Background: a server's GPU baseboard, with its modules and heat sinks, weighs about 28 kg. It has to lift out of the chassis as one unit, without tools, on the carrier asked for here.

Positions are from the baseboard's front edge and centreline.

- Baseboard: 416 × 547 × 6 mm, with 4.5 mm holes at ±199 mm across and 17, 162, 382 and 532 mm back. Its underside sits 10 mm above the deck.
- Deck: flat steel with four keyholes at ±215 mm, 67 and 502 mm back. Each has a 5.4 mm slot and an 8.6 mm entry 7 mm further back. Two 4.4 mm locking holes lie at ±216 mm, 42 mm back.
- Nothing of the carrier may stand higher than the baseboard's top.
- Connectors that dock from the front push the unit rearward with up to 730 N.
- Quantity: 1,000 a year.

The carrier is a shallow tray, 452 mm wide and 545 mm long, laser-cut from 1.9 mm galvanised steel and bent on a brake.

Both sides turn up 16 mm, level with the baseboard's top. If the unit is lifted by its ends, these two flanges alone would see about 124 MPa under 30 kg; the floor and the board carry part of the load and lower that.

Eight 7.1 mm holes take clinched M4 standoffs, 10 mm high from the deck. Four 5 mm holes take keyhole studs. The tray is lowered with the studs in the entries and slid 7 mm forward.

Docking pushes it back toward the entries, so two spring plungers lock it. They are clinched into 6.4 mm holes. At 365 N each they press on the sheet with 365 / (6.4 × 1.9) = 30 MPa.

Two windows of 330 × 210 mm save about 2 kg and leave a 45 mm bar between them.

The part in FreeCAD (millimetres):

```python
"""Sled. Carries the baseboard. It is lowered onto the deck and slid forward until two plungers drop in.

The baseboard's front edge is at y = 238 and the deck's top at z = 105.21; y runs to the rear.
"""

import FreeCAD as App
import Part
from FreeCAD import Vector

SIDES = (-1, 1)
T = 1.21
THICK = 1.9
DECK_Z = 104
SLED_X, SLED_Z, SLED_PLUNGER = 226, DECK_Z + T, (216, 280)
SLED_STUDS = [(s * 215, y) for s in SIDES for y in (305, 740)]
BASE_Y = (238, 785)
BASE_Z = SLED_Z + 10
BASE_TOP = BASE_Z + 6
BASE_HOLES = [(s * 199, y) for s in SIDES for y in (255, 400, 620, 770)]
PLUNGERS = [(s * SLED_PLUNGER[0], SLED_PLUNGER[1]) for s in SIDES]


def edges_along(shape, axis):
    """The straight edges of a shape that run parallel to axis."""
    return [e for e in shape.Edges if abs(e.tangentAt(e.FirstParameter).dot(axis)) > 0.999]


def trough(x, z, r):
    """A block from z up to BASE_TOP, with its two long bottom edges rounded."""
    length = BASE_Y[1] - BASE_Y[0] - 2
    block = Part.makeBox(2 * x, length, BASE_TOP - z, Vector(-x, BASE_Y[0] + 2, z))
    bottom = [e for e in edges_along(block, Vector(0, 1, 0)) if abs(e.CenterOfMass.z - z) < 0.001]
    return block.makeFillet(r, bottom)


# Sheet bent up at both sides
sled = trough(SLED_X, SLED_Z, 2 * THICK).cut(trough(SLED_X - THICK, SLED_Z + THICK, THICK))

for y in (385, 640):
    window = Part.makeBox(330, 210, BASE_Z - SLED_Z, Vector(-330 / 2, y - 210 / 2, SLED_Z))
    window = window.makeFillet(10, edges_along(window, Vector(0, 0, 1)))
    sled = sled.cut(window)

for places, d in ((BASE_HOLES, 7.1), (SLED_STUDS, 5), (PLUNGERS, 6.4)):
    for x, y in places:
        sled = sled.cut(Part.makeCylinder(d / 2, 6, Vector(x, y, SLED_Z - 3)))

result = sled
Part.show(result)
```
